A conduit with a robot's process lines starts from a tray on the upper arm. It needs a support that holds its end upright, clear of the tray.

- Mounting: the tray's upright face, with two M6 threads 36 mm apart, one above the other. Datum: the point midway between them.
- The conduit's holder has a flange 110 × 80 × 14 mm, the long side parallel to the tray's face. It stands on a level seat, 175 mm above the datum, its centre 61 mm out from the face.
- The holder is fixed by two M6 screws, 92 mm apart, from above. Lines pass down through its 38 mm hole.
- Conduit and whip: 100 N in any direction, 46 mm above the seat.
- One per robot, 12 robots a year.

One folded strip reaches both faces, so I cut it from 6 mm S355 on the laser, fold it once by 90° and paint it. No weld is needed.

The worst pull is off the tray and 16° downward. The conduit's mouth is 203 mm above the upper screw and 58 mm out from the middle of the stem, so the lever is 211 mm and 100 N gives 21.1 N m. Across the 60 mm stem, less its 6.6 mm hole, that is about 66 MPa.

The stem stays 60 mm wide through the bend, and the 110 × 80 mm seat begins 6 mm beyond it. The brake therefore folds only the narrow neck. The seat matches the holder's flange and has the same 38 mm hole. The laser leaves the edges of that hole sharp, and the moving lines would chafe on them, so both are rounded to 1 mm before the post is painted. Its two M6 threads are tapped straight into the sheet, so nobody has to hold nuts underneath.

The model, in FreeCAD:

```python
"""Conduit post, drawn lying on its back: the origin is the datum on the tray's face, x points up and z away from the tray."""

import math

import FreeCAD as App
import Part
from FreeCAD import Vector

CLEARANCE = {3: 3.4, 4: 4.5, 5: 5.5, 6: 6.6, 8: 9, 10: 11, 12: 13.5, 14: 15.5, 16: 17.5, 20: 22, 24: 25}
CONDUIT_BORE = 38
BORE_ROUND = 1  # on both edges of the seat's bore, for the lines that move in it; done before painting
CONDUIT_BOLTS = (6, ((-46, 0), (46, 0)))
CONDUIT_FLANGE = (110, 80, 14)
POST_RISE = 160
POST_BOLTS = (6, ((-18, 0), (18, 0)))
BRACKET_T, BRACKET_W, BRACKET_SEAT = 6, 60, 46


def bend_radius(t):
    return 1.5 * t


def bent_strip(start, rise, t, width, leg):
    """A strip along x that folds up at the rise, drawn from the side."""
    inner = bend_radius(t)
    outer = inner + t
    y = -width / 2
    c = math.sqrt(0.5)

    def at(x, z):
        return Vector(x, y, z)

    edges = [
        Part.LineSegment(at(start, 0), at(rise, 0)),
        Part.Arc(at(rise, 0), at(rise + outer * c, outer - outer * c), at(rise + outer, outer)),
        Part.LineSegment(at(rise + outer, outer), at(rise + outer, outer + leg)),
        Part.LineSegment(at(rise + outer, outer + leg), at(rise + inner, outer + leg)),
        Part.LineSegment(at(rise + inner, outer + leg), at(rise + inner, outer)),
        Part.Arc(at(rise + inner, outer), at(rise + inner * c, outer - inner * c), at(rise, t)),
        Part.LineSegment(at(rise, t), at(start, t)),
        Part.LineSegment(at(start, t), at(start, 0)),
    ]
    profile = Part.Face(Part.Wire([e.toShape() for e in edges]))
    return profile.extrude(Vector(0, width, 0))


def conduit_seat(rise):
    """Where the conduit's anchor stands, on the outside of the bend."""
    outer = bend_radius(BRACKET_T) + BRACKET_T
    return Vector(rise + outer, 0, outer + BRACKET_SEAT)


def conduit_bracket(rise):
    seat = conduit_seat(rise)
    back = seat - Vector(BRACKET_T, 0, 0)
    strip = bent_strip(-32, rise, BRACKET_T, BRACKET_W, BRACKET_SEAT)

    width, height = CONDUIT_FLANGE[:2]
    flange = Part.makeBox(BRACKET_T, width, height, back - Vector(0, width / 2, height / 2))
    corners = [e for e in flange.Edges if e.BoundBox.XLength > BRACKET_T / 2]
    flange = flange.makeFillet(6, corners)

    # each hole runs 1 mm past both faces
    depth = BRACKET_T + 2
    along_x, along_z = Vector(1, 0, 0), Vector(0, 0, 1)
    holes = [Part.makeCylinder(CONDUIT_BORE / 2, depth, back - along_x, along_x)]
    d, spots = CONDUIT_BOLTS
    for x, y in spots:
        holes.append(Part.makeCylinder(d / 2, depth, back + Vector(-1, x, y), along_x))
    d, spots = POST_BOLTS
    for x, y in spots:
        holes.append(Part.makeCylinder(CLEARANCE[d] / 2, depth, Vector(x, y, -1), along_z))

    return strip.fuse(flange).removeSplitter().cut(Part.makeCompound(holes)).removeSplitter()


post = conduit_bracket(POST_RISE)
bore_edges = [
    e for e in post.Edges
    if isinstance(e.Curve, Part.Circle) and abs(e.Curve.Radius - CONDUIT_BORE / 2) < 1e-4
]
post = post.makeFillet(BORE_ROUND, bore_edges)  # the bore's edges are the widest circles

result = post
Part.show(result)
```
